- Soft support for the forearm on a wheelchair's folding armrest; the user also pushes up on it, with up to 400 N.
- It is glued over a metal plate, 268 × 28 × 4 mm with 6 mm corners, whose underside lies flush on a 20 mm wide bar with edges rounded by 1.5 mm. The plate's middle is 6 mm outboard of the bar's; the bar ends 5 mm short of the plate in front and runs on behind the pad.
- The plate has four M4 holes, 58 mm before and 57 mm behind its middle, 6 mm to either side. Screw tips may stand slightly proud of its top.
- Ahead, a joystick housing begins 164 mm from the plate's middle.
- Sweat, disinfectant, daily wiping; no seams that hold dirt.
- One shape for left and right, 400 a year.

Wiping and sweat rule out a sewn cover over cut foam. Integral-skin polyurethane forms its own closed skin in the mould, and 400 a year justify a simple two-part tool.

The pad is 308 × 50 mm and 20 mm high, which ends 10 mm short of the joystick's housing. Above the plate 16 mm of foam remain, and about 11 mm stand beside it, so an arm sliding off meets no metal edge. The top edge is rounded by 4 mm.

The underside has a recess 0.4 mm larger than the plate each way and just as deep, so that plate and foam end flush below. The plate carries the load: of the foam round it, only the piece behind the plate and a mere 0.3 mm along the inner side rest on the bar's flat top, and the rest hangs free. Four 6 mm pockets go 2 mm deeper for the screw tips. The sides have 2° of draft and step in slightly above a 4 mm lip. The shape is symmetrical, so one mould serves both sides.

The model, in build123d:

```python
"""Arm pad."""

from build123d import *

LEFT, RIGHT = SIDES = (-1, 1)
DRAFT = 2
PAD_U, PAD_W, PAD_H, PAD_OFFSET, PAD_SCREWS = (-381, -73), 50, 20, 6, (-285, -170)
PAD_LIP = 4
UP = (Align.CENTER, Align.CENTER, Align.MIN)
PAD_L, PAD_MID, PAD_PLATE_T = PAD_U[1] - PAD_U[0], sum(PAD_U) / 2, 4

with BuildPart() as pad:
    with BuildSketch():
        RectangleRounded(PAD_L, PAD_W, 16)
    extrude(amount=PAD_LIP, taper=DRAFT)
    with BuildSketch(Plane.XY.offset(PAD_LIP)):
        RectangleRounded(PAD_L - 2.5, PAD_W - 2.5, 15)
    extrude(amount=PAD_H - PAD_LIP, taper=DRAFT)
    fillet(pad.edges().group_by(Axis.Z)[-1], 4)
    with BuildSketch():
        RectangleRounded(PAD_L - 39.6, PAD_W - 21.6, 6)
    extrude(amount=PAD_PLATE_T, mode=Mode.SUBTRACT)
    with Locations(*[(u - PAD_MID, s * PAD_OFFSET) for u in PAD_SCREWS for s in SIDES]):
        Cylinder(3, PAD_PLATE_T + 2, align=UP, mode=Mode.SUBTRACT)

result = pad.part
```
